A robot's camera looks through a flat round window, 72 mm clear. A small arm sweeps 65° over it, about once a second, to take off rain and dust. This part is what touches the glass.

- Held in the arm's underside: a straight slot 1 mm wide, 2 mm deep and 72 mm long, with round ends. It is bonded in.
- Gap between arm and glass: 3.5 mm. The arm is rigid and has no spring to press it down. Its shaft has 0.1 mm of play in a bore 16 mm long.
- The motor gives 0.25 N m; the slot's middle is 66 mm from its axis.
- It must wipe in both directions.
- Sun, ozone, hose water, -20 to 40 °C.
- Worn ones are replaced, so it should be cheap to make singly; 60 a year for new robots.

With no spring in the arm, the blade itself has to supply the pressure. It is therefore a thin lip, slightly longer than the gap, that bends over on the glass and flips at each reversal.

It is a plain strip, 70 mm long, 6.5 mm high and 0.8 mm thick. Of the height, 2 mm sit in the slot, 3.5 mm bridge the gap and 1 mm is the overlap that makes it lie over. The 1 mm slot leaves 0.1 mm a side for adhesive, and the length stays clear of the slot's round ends.

The shaft's play sets the overlap. It lets the arm rise by up to 0.1 / 16 x 66 = 0.4 mm at the blade's middle and 0.6 mm at its outer end, so with an overlap of only 0.4 mm the lip could lose its pressure or leave the glass. Of 1 mm, at least 0.6 mm is left at the middle and 0.4 mm at the outer end.

The motor can push with 0.25 / 0.066 = 3.8 N at the blade's middle. A thicker strip would stiffen with the cube of its thickness and use that up quickly.

EPDM stands sun, ozone and water. I cut the strip with a knife along a steel rule from 0.8 mm sheet, which needs no tool of its own and makes spares one at a time. A laser would char the edge that wipes.

The model, in build123d:

```python
"""Wiper blade. A thin lip, longer than the gap, so that it lies over on the glass."""

from build123d import *

WIPER_GAP = 3.5
BLADE = (70, 0.8)
BLADE_SLOT = (1, 2)
BLADE_PRESS = 1  # the play of the arm's shaft takes up to 0.6 of it


def pad(w, h, r=0, at=Pos()):
    """A rectangle with round corners, or a slot where the radius is half its height."""
    with BuildSketch() as sketch:
        SlotOverall(w, h) if 2 * r == h else RectangleRounded(w, h, r) if r else Rectangle(w, h)
    return at * sketch.sketch


top, lip = BLADE_SLOT[1], -WIPER_GAP - BLADE_PRESS
with BuildPart() as blade:
    extrude(pad(BLADE[0], top - lip, at=Pos(0, 0, (top + lip) / 2) * Rot(90, 0, 0)), BLADE[1] / 2, both=True)

result = blade.part
```
